Half of the case of a vacuum gauge head. The same piece, turned over about the long axis, is the other half. 6,000 a year.

Datum: the case's entry end, on the axis, in the joint plane.

- A steel tube, 14 mm across, enters on the axis. Welded to it is a plate 34.8 wide, 20.6 high and 2 thick, centred at 15 mm.
- A coil 16.2 mm across, with its carrier, surrounds the tube from 18 to 29 mm.
- A 1.6 mm board, 35 wide, lies centred on the joint plane from 18 to 60 mm. Its edges have notches 1.6 wide and 1.8 deep at 21 and 57 mm.
- Adjusters, 13 mm off the axis, at 26.5 mm on one side and 39 mm on the other, are reached through 4 mm holes. Caps clip into these through a 2.2 mm wall.
- A 5.5 mm cable leaves on the axis at the far end. A 30 N pull on it must reach the plate.
- Four 2.9 x 19 mm tapping screws, two from each side, close the case. Their heads are 5.5 mm across and 2.4 high.
- Room: 95 x 45 x 30 mm for the closed case. Indoors, 5 to 40 °C.

Six thousand identical halves justify one injection mould, so everything must mate with itself turned over. A tongue runs along one side and its rebate along the other. Each half has two screw seats and, mirrored across the axis, two bosses with 2.4 mm pilots.

ABS at 2.2 mm suits the caps' clip and gives a stiff box with 1° of draft. The half is 82 x 40 x 12.8 mm, spout and tongue aside.

The tube's seats are 14.2 mm, with small crush ribs 0.15 mm under the tube's diameter, so the screws take up tolerance. Ribs either side of the welded plate leave 0.2 mm each. The front one is 12 mm wide and carries 15 N of the pull; at its tip that makes 15 x 2 / 3.9 = 7.7 MPa at the root.

Ledges with crush pips pinch the board, and keys enter its notches. Two ribs bored 4.8 mm squeeze the cable by 13%.

CAD program (CadQuery, mm):

```python
"""Shell."""

from math import radians, tan
import cadquery as cq

TUBE_D = 14
ANCHOR_X = 15
ANCHOR_T = 2
CUT_PLAY = 0.2  # round the laser-cut anchor plate
CASE_L, CASE_W, CASE_T, CASE_R = 82, 40, 25.6, 2
WALL, INSIDE_R, ROOT_R, DRAFT = 2.2, 0.8, 0.5, 1
SPOUT_D, SPOUT_L = 9.5, 4
CABLE_D = 5.5
SCREWS = [(9, 11.5), (73.5, -8)]
COUNTERBORE_D, COUNTERBORE = 6.2, 3
CLEARANCE_D = 3.3
PILOT_D = 2.4
PILOT = 10.5
BOSS_D, SEAT_D, SEAT_T = 6, 9, 1.8
RIB, RIB_DRAFT, STOP_W, STOP_H = 1.4, 0.6, 12, 2
GRIP_D, GRIP_PITCH = 4.8, 3  # two ribs squeeze the cable 13%
TONGUE_W, TONGUE_H, TONGUE_L, PLAY = 1, 1, 70, 0.1
LEDGE_XS, LEDGE_Y, KEY_Y = (21, 57), 13.5, 16.2
CRUSH, CRUSH_R, CRUSH_ANGLE = 0.15, 0.5, 35  # the screws shut ribs this much under the tube's size, and pips under the board's
CAPS = [(26.5, 13), (39, -13)]
CAP_HOLE_D = 4
HALF_T = CASE_T / 2
GRIP_X, GRIP_Y = SCREWS[1]
STOP_X, CRADLE_X = [ANCHOR_X + side * ((ANCHOR_T + RIB) / 2 + CUT_PLAY) for side in (-1, 1)]
BOARD_X = 18
BOARD_T = 1.6


def tub(length, width, corner_r, deep, bottom_r):
    """A drafted block below the parting plane, rounded at its corners and bottom."""
    return (
        cq.Workplane("XY", origin=(CASE_L / 2, 0, 0))
        .placeSketch(cq.Sketch().rect(length, width).vertices().fillet(corner_r))
        .extrude(-deep, taper=DRAFT)
        .faces("<Z").edges().fillet(bottom_r)
    )


def shell_outside():
    """The shell's outer form, before it is hollowed."""
    form = tub(CASE_L, CASE_W, CASE_R + 0.5, HALF_T, CASE_R)
    spout = (  # cable spout
        cq.Workplane("YZ", origin=(CASE_L - WALL / 2, 0, 0))
        .moveTo(-SPOUT_D / 2, 0)
        .threePointArc((0, -SPOUT_D / 2), (SPOUT_D / 2, 0))
        .close()
        .extrude(WALL / 2 + SPOUT_L)
    )
    end = CASE_L + SPOUT_L
    spout_draft = (
        cq.Workplane("XZ")
        .polyline([(end, 0), (end - SPOUT_D * tan(radians(DRAFT)), -SPOUT_D), (end + 1, -SPOUT_D), (end + 1, 0)])
        .close()
        .extrude(SPOUT_D, both=True)
    )
    counterbores = (
        cq.Workplane("XY", origin=(0, 0, -HALF_T))
        .pushPoints(SCREWS)
        .circle(COUNTERBORE_D / 2)
        .extrude(COUNTERBORE, taper=DRAFT)
    )
    return form.union(spout.cut(spout_draft)).cut(counterbores)


depth = HALF_T - WALL
seat_z = COUNTERBORE + SEAT_T - HALF_T
in_wall = (CASE_W - WALL) / 2
pilots = [(x, -y) for x, y in SCREWS]
outside = shell_outside()
room = tub(CASE_L - 2 * WALL, CASE_W - 2 * WALL, INSIDE_R + 0.5, depth, INSIDE_R)
shell = outside.cut(room)
floor = cq.Workplane("XY", origin=(0, 0, -depth))

# seats under the screw heads
shell = shell.union(floor.pushPoints(SCREWS).circle(SEAT_D / 2).extrude(depth + seat_z, taper=DRAFT))

# screw bosses
shell = shell.union(
    floor.pushPoints(SCREWS + pilots)
    .circle(BOSS_D / 2 + depth * tan(radians(DRAFT)))
    .extrude(depth, taper=DRAFT)
)

# stop in front of the anchor plate
shell = shell.union(floor.pushPoints([(STOP_X, 0)]).rect(RIB, STOP_W).extrude(STOP_H, taper=RIB_DRAFT))

# the tube's cradle, the cable grip and the board's keys
shell = shell.union(
    floor.pushPoints([(CRADLE_X, 0)])
    .rect(RIB, 2 * in_wall)
    .pushPoints([(GRIP_X + side * GRIP_PITCH / 2, 0) for side in (-1, 1)])
    .rect(RIB, 2 * abs(GRIP_Y))
    .pushPoints([(x, side * (KEY_Y + in_wall) / 2) for x in LEDGE_XS for side in (1, -1)])
    .rect(RIB, in_wall - KEY_Y)
    .extrude(depth, taper=RIB_DRAFT)
)

# ledges that trap the board
shell = shell.union(
    floor.pushPoints([(x, side * (LEDGE_Y + in_wall) / 2) for x in LEDGE_XS for side in (1, -1)])
    .rect(RIB, in_wall - LEDGE_Y)
    .extrude(depth - BOARD_T / 2 - PLAY, taper=RIB_DRAFT)
)

floors = [face for face in shell.faces("|Z").vals() if abs(face.Center().z + depth) < PLAY]
roots = [edge for face in floors for root in face.innerWires() for edge in root.Edges()]
shell = shell.newObject(roots).fillet(ROOT_R)
shell = shell.intersect(outside)

# tongue
shell = shell.union(
    cq.Workplane("XY", origin=(CASE_L / 2, CASE_W / 2 - WALL, 0))
    .box(TONGUE_L, TONGUE_W, TONGUE_H, centered=(True, False, False))
)

# rebate for the other shell's tongue
shell = shell.cut(
    cq.Workplane("XY", origin=(CASE_L / 2, WALL - CASE_W / 2 - TONGUE_W - PLAY, -TONGUE_H - 2 * PLAY))
    .box(TONGUE_L + 2 * PLAY, TONGUE_W + 2 * PLAY, TONGUE_H + 2 * PLAY, centered=(True, False, False))
)

# crush pips on the ledges
shell = shell.union(
    cq.Workplane("XY", origin=(0, 0, -BOARD_T / 2 - PLAY))
    .pushPoints([(x, side * (LEDGE_Y + KEY_Y) / 2) for x in LEDGE_XS for side in (1, -1)])
    .circle(CRUSH_R)
    .extrude(PLAY + CRUSH / 2, taper=60)
)

# the tube's seats, with two crush ribs each
crush_ribs = (
    cq.Workplane("YZ")
    .polarArray((TUBE_D - CRUSH) / 2 + CRUSH_R, -90 - CRUSH_ANGLE, 2 * CRUSH_ANGLE, 2)
    .circle(CRUSH_R)
    .extrude(BOARD_X)
)
shell = shell.cut(cq.Workplane("YZ").circle(TUBE_D / 2 + PLAY).extrude(BOARD_X).cut(crush_ribs))

for x, d, length in ((GRIP_X, GRIP_D, 2 * GRIP_PITCH), (CASE_L, CABLE_D + 2 * PLAY, 2 * SPOUT_L + WALL)):
    shell = shell.cut(cq.Workplane("YZ", origin=(x, 0, 0)).circle(d / 2).extrude(length / 2, both=True))
for places, d, deep in ((SCREWS, CLEARANCE_D, HALF_T), (pilots, PILOT_D, PILOT)):
    shell = shell.cut(cq.Workplane("XY").pushPoints(places).circle(d / 2).extrude(-deep, taper=RIB_DRAFT))
shell = shell.cut(cq.Workplane("XY").pushPoints(CAPS).circle(CAP_HOLE_D / 2).extrude(CASE_T, both=True))

result = shell
```
